Two side brushes throw dust under the middle of a robot vacuum. Please design the piece that gathers it into the inlet.

Datum: the inlet's centre on the chassis underside, a flat face 12.3 mm above the floor. The inlet is a slot, 66 mm across the robot and 10 mm fore and aft. Screws of 2.2 mm come down through the chassis at 47 mm to each side and reach 4.5 mm below its face. Behind the piece a rubber strip, 90 mm wide, 11 mm high and 1.5 mm thick, will be glued on; it ends 1 mm above the floor and needs a flat, upright face.

The battery's opening starts 16.9 mm ahead of the datum and must stay free. The robot drives over door sills of 8 mm, so nothing may catch; allow 10 N upward when it rides on one. Dry dust, hair and grit pass through. We build 100,000 a year.

The piece should bring the suction nearer the floor and catch a wider strip than the slot does. I make a shallow funnel that hangs 7.3 mm below the chassis and so ends 5 mm above the floor. Its opening is 82 × 16 mm. The walls lean in by 14° on the way up, and a 1.8 mm top plate then leads into the 66 × 10 mm slot.

An 8 mm sill would hit the front wall, since that ends at 5 mm. Four ribs ahead of it slope down to its lower edge and lift the robot over. They start 16 mm ahead of the centre, clear of the battery's opening.

The screws bite into two 5 mm bosses outside the funnel, tied to it by ribs, so no screw point stands in the air stream. The rear wall is plain, for the rubber strip.

ABS suits the light load. A two-plate injection mould forms it without slides.

The model, in FreeCAD:

```python
"""Suction mouth. The origin lies on the room's floor, 12.3 straight below the datum; FLOOR is the height of the chassis underside. The robot drives toward -y."""

import math

import FreeCAD as App
import Part
from FreeCAD import Vector

DRAFT = 0.5
STEEP = 1
SMALL_PILOT = 1.75
SMALL_BOSS = 4.8
R = 150
FLOOR = 12.3
INLET_L = 66
INLET_W = 10
MOUTH_L = 82
MOUTH_W = 16
MOUTH_Z = 5
MOUTH_SCREW_X = 47


def rect(x0, x1, y0, y1, z, corner=0):
    if not corner:
        return Part.makePolygon([Vector(x0, y0, z), Vector(x1, y0, z), Vector(x1, y1, z), Vector(x0, y1, z), Vector(x0, y0, z)])
    centres = [
        (x1 - corner, y1 - corner),
        (x0 + corner, y1 - corner),
        (x0 + corner, y0 + corner),
        (x1 - corner, y0 + corner),
    ]
    arcs = [
        Part.makeCircle(corner, Vector(x, y, z), Vector(0, 0, 1), 90 * i, 90 * (i + 1))
        for i, (x, y) in enumerate(centres)
    ]
    edges = []
    for i, arc in enumerate(arcs):
        edges += [Part.makeLine(arcs[i - 1].Vertexes[-1].Point, arc.Vertexes[0].Point), arc]
    return Part.Wire(edges)


def prism(x0, x1, y0, y1, start, end, draft=DRAFT, corner=0):
    """A block from one height to another; it narrows on the way by the draft."""
    base = rect(x0, x1, y0, y1, start, corner)
    if not draft:
        return Part.Face(base).extrude(Vector(0, 0, end - start))
    inset = abs(end - start) * math.tan(math.radians(draft))
    tip = rect(x0 + inset, x1 - inset, y0 + inset, y1 - inset, end, corner - inset if corner else 0)
    return Part.makeLoft([base, tip], True, True)


def centred(length, width, start, end, draft=DRAFT, corner=0):
    return prism(-length / 2, length / 2, -width / 2, width / 2, start, end, draft, corner)


def boss(diameter, x, start, end):
    height = start - end
    radius = diameter / 2
    return Part.makeCone(radius, radius - height * math.tan(math.radians(DRAFT)), height, Vector(x, 0, start), Vector(0, 0, -1))


def ramps(across, front, foot, rear, low):
    """Ribs under the chassis that slope down from their front to their foot."""
    corners = [(front, FLOOR), (front, FLOOR - 0.6), (foot, low), (rear, low), (rear, FLOOR), (front, FLOOR)]
    profile = Part.Face(Part.makePolygon([Vector(-R, y, z) for y, z in corners])).extrude(Vector(2 * R, 0, 0))
    return [prism(x - 1, x + 1, front, rear, FLOOR, low, STEEP).common(profile) for x in across]


mouth = centred(MOUTH_L + 3.6, MOUTH_W + 3.6, FLOOR, MOUTH_Z, corner=4)
added = [centred(2 * MOUTH_SCREW_X, 3, FLOOR, MOUTH_Z + 3)]
added += [boss(SMALL_BOSS + 0.2, side * MOUTH_SCREW_X, FLOOR, MOUTH_Z + 1) for side in (1, -1)]
added += ramps((-36, -12, 12, 36), -MOUTH_W / 2 - 8, -MOUTH_W / 2 - 1.7, -MOUTH_W / 2, MOUTH_Z)  # they lead it over a sill
mouth = mouth.multiFuse(added).removeSplitter()

mouth = mouth.cut(centred(MOUTH_L, MOUTH_W, MOUTH_Z, FLOOR - 1.8, 14, corner=3))
mouth = mouth.cut(centred(INLET_L, INLET_W, MOUTH_Z, FLOOR, 0, corner=3))
for side in (1, -1):
    mouth = mouth.cut(Part.makeCylinder(SMALL_PILOT / 2, 5, Vector(side * MOUTH_SCREW_X, 0, FLOOR - 5)))

result = mouth.removeSplitter()
Part.show(result)
```
